A yoke moves a displacer up and down by 25 mm, once a second, through this link. Take the yoke's lower face as zero and measure downwards. The yoke has an 8 mm socket, 10.5 mm deep, crossed by a 3 mm spring pin 5 mm above the face. At 74 mm a 6 mm pin, at right angles to the first, carries the displacer, which must be free to tilt slightly and follow its bore. The displacer's socket is 12.2 mm across and ends at 83 mm. In between, the link slides through a plain polymer bush with a 12.04 mm bore and a PTFE seal holding 14 bar. The pull and push reach 480 N if the motor stalls at mid-stroke. The crank then bears on the yoke 12.5 mm to one side of the link's axis, square to the spring pin. The link's bush, whose lower end is then at 44 mm, and a like bush on a second rod above the yoke keep the yoke from tipping; their outer ends are 139 mm apart. Dry helium, no oil; 300 a year.

A PTFE seal and a dry bush both want a hard, smooth surface, so I start from hardened shafting and turn and grind it to 11.95 mm. That gives 0.09 mm of play in the bush.

The body is 82 mm long. It ends 8 mm past the displacer's pin and 1 mm short of the socket's floor, so the pin carries the load and not the end face. The eye is 6.03 mm, which lets the displacer tilt a little on its 6 mm pin.

At the top, a 7.98 mm tenon, 10 mm long, fits the yoke's socket. The shoulder takes the push and the cross pin takes the pull. Across the pin hole the tenon keeps about 26 mm², so 480 N gives some 18 MPa. The crank's offset also bends it: 480 N × 12.5 mm / 139 mm puts 43 N on the bush's lower end, and 44 mm of lever makes that 1.9 N·m at the yoke's face. The pin hole lies along the neutral line and leaves a section modulus of about 45 mm³, so bending adds up to 42 MPa. That is some 60 MPa in all, and even the soft core of the shafting yields only above 300 MPa. Both ends are chamfered by 0.5 mm, so the rod can enter the seal without cutting it.

CAD program (CadQuery, mm):

```python
"""Lower rod, drawn upside down: z = 0 is the yoke's lower face and +z runs down to the displacer."""

import cadquery as cq

edge = 0.5
station_floor = 16
flange_z = 382
flange_t = 10
boss_h = 17
block_down = 58
axis_z = flange_z + flange_t + boss_h + block_down
plug_l = 19
plug_z = -block_down - plug_l
rod_d = 12
rod_play = 0.05
throw = 12.5
yoke_end = 25
tenon_d = 8
tenon_l = 10
tenon_play = 0.02
yoke_pin_d = 3
yoke_pin_in = 5
eye_d = 6.03
eye_end = 8
end_gap = 1.5
displacer_z = station_floor + end_gap + throw
displacer_l = axis_z + plug_z - end_gap - throw - displacer_z
rod_pin_z = displacer_l - eye_end
lower_rod_l = axis_z - yoke_end - displacer_z - rod_pin_z + eye_end


def make_rod(length):
    d = rod_d - rod_play
    rod = cq.Workplane("XY").circle(d / 2).extrude(length).faces("<Z or >Z").edges().chamfer(edge)
    tenon = (
        cq.Workplane("XY")
        .circle((tenon_d - tenon_play) / 2)
        .extrude(-tenon_l)
        .faces("<Z")
        .edges()
        .chamfer(edge)
    )
    yoke_pin = (
        cq.Workplane("YZ", origin=(0, 0, -yoke_pin_in))
        .circle(yoke_pin_d / 2)
        .extrude(rod_d, both=True)
    )
    return rod.union(tenon).cut(yoke_pin)


eye = (
    cq.Workplane("XZ", origin=(0, 0, lower_rod_l - eye_end))
    .circle(eye_d / 2)
    .extrude(rod_d, both=True)
)

result = make_rod(lower_rod_l).cut(eye)
```
